Design the tray that guides and holds one battery pack in the base of an indoor robot. Two trays lie side by side at 103 mm pitch, and we need 200 a year.

All sizes are from the middle of the pack's underside, u along it and v across. The pack is 250 long, 98 wide and 143 high, and weighs 6.8 kg. Its long edges are rounded to 5 mm. It slides in lengthwise from the +u end. There it has a tongue 3 mm thick and 76 wide that reaches 15 mm past the case, with 4.5 mm holes at u 133, v ±28.

The chassis below is flat, with M4 threads at u ±133, v ±28. Braking and ramps push the pack sideways with about 20 N. The tray must stay in place when the pack is taken out.

A 20 N side load asks for little more than a guide, so the tray is an open channel of 1.5 mm galvanised sheet, laser cut and bent twice. It needs no tool of its own and no paint.

It is 99 mm wide inside, half a millimetre clear of the pack on each side, so the pack slides but cannot wander. Outside it is 102, which leaves 1 mm to its neighbour at 103 mm pitch. The sides stand 24 mm high, enough to steer the pack as it enters. The inner bend radius equals the sheet, 1.5 mm.

The floor is 282 long and reaches 8 mm past the holes at u ±133. Two screws at the far end hold the tray alone. The two at the end where the pack enters pass through tongue and tray together, so removing them frees the pack and leaves the tray fixed.

The part in CadQuery (millimetres):

```python
"""Battery tray. x is u and y is v; z = 0 is the tray's underside on the chassis, 1.5 below the pack's underside."""

import cadquery as cq

CLEAR = {1.6: 1.8, 2: 2.2, 2.5: 2.9, 3: 3.4, 4: 4.5, 5: 5.5, 6: 6.6, 8: 9, 10: 11}
BATTERY = (250, 98, 143)
TRAY_T = 1.5
TRAY_SCREWS = [(u, v) for u in (-BATTERY[0] / 2 - 8, BATTERY[0] / 2 + 8) for v in (-28, 28)]


r, half, high, long = 2 * TRAY_T, BATTERY[1] / 2 + TRAY_T + 0.5, 24, BATTERY[0] / 2 + 16

channel = (
    cq.Workplane("XY", origin=(0, 0, TRAY_T))
    .box(2 * long, 2 * (half - TRAY_T), high, centered=(True, True, False))
    .edges("|X and <Z")
    .fillet(r - TRAY_T)
)
screws = cq.Workplane("XY").pushPoints(TRAY_SCREWS).circle(CLEAR[4] / 2).extrude(high)

tray = (
    cq.Workplane("XY")
    .box(2 * long, 2 * half, high, centered=(True, True, False))
    .edges("|X and <Z")
    .fillet(r)
    .cut(channel)
    .cut(screws)
)

result = tray
```
